Two identical legs straddle the tail boom of a drone and form its rear foot. The boom is a 12 mm square tube with its axis 105 mm above the floor. Your datum is the rearmost of two level M3 cross holes on that axis; the second is 73 mm ahead.

Joining plates above and below the boom end 11.2 mm behind the datum, and the leg must stay ahead of them. A box overhangs the boom from 58 to 88 mm ahead, its underside 6.5 mm above the axis. The floor contact should lie under the datum.

Landing may push the pair up with 80 N and drag the foot along the boom with 30 N. Light weight matters. Annual need: 200 legs.

Drag at the foot tries to swing the leg about its upper bolt: 30 N x 105 mm = 3,150 N mm. I run a bar 8 mm high forward along the boom to the second bolt. Over 73 mm, that bolt then takes only 43 N. The bar's top is 4 mm above the boom's axis, under the box. A shallow dip 41 mm ahead of the datum leaves about 6 mm of height. There the bending is 43 N x 32 mm = 1,380 N mm, or 92 MPa if one leg takes it all, and 6061-T6 yields at about 240 MPa.

The piece is laser-cut from 2.5 mm 6061-T6. The upright averages about 12 mm wide, and with a free foot it would buckle at about 270 N, so one leg alone could take the 80 N.

A 3.2 mm hole 12 mm above the floor lets a bolt tie the two feet together, so that they can't spread. The rear edge stays 11 mm behind the datum, just clear of the joining plates. The foot is 8 mm long before its 3 mm corner radii.

CAD program (build123d, mm):

```python
"""Rear leg, drawn flat: x forward, y up from the floor, z through the plate. The brief's datum is the hole at (11, 105)."""

from build123d import *

TUBE = 12
PLATE = 2.5
M3_HOLE = 3.2
AXIS_Z = 105
TUBE_TOP, TUBE_BOTTOM = AXIS_Z + TUBE / 2, AXIS_Z - TUBE / 2
LEG_TOP, LEG_BOTTOM = TUBE_TOP - 0.3, TUBE_BOTTOM + 0.3
REAR_LEG = [(7, 0, 3), (15, 0, 3), (19, AXIS_Z - 4, 8), (102, AXIS_Z - 4, 1), (102, AXIS_Z + 4, 1), (59.5, AXIS_Z + 4, 2), (52, AXIS_Z + 2, 2),
            (48.5, AXIS_Z + 4, 2), (22, AXIS_Z + 4, 2), (18, LEG_TOP, 2), (0, LEG_TOP, 3), (0, LEG_BOTTOM, 10), (3, AXIS_Z - 30, 30)]
REAR_LEG_BOLTS = [(11, AXIS_Z), (11, 12), (84, AXIS_Z)]


def rounded_outline(corners):
    """A closed outline through corners (x, y, radius)."""
    with BuildSketch() as sketch:
        Polygon(*[c[:2] for c in corners], align=None)
        for x, y, radius in corners:
            fillet(sketch.vertices().sort_by_distance((x, y, 0))[0], radius)
    return sketch.sketch


with BuildPart() as part:
    extrude(rounded_outline(REAR_LEG), PLATE, dir=(0, 0, 1))
    with Locations(*REAR_LEG_BOLTS):
        Hole(M3_HOLE / 2)

result = part.part
```
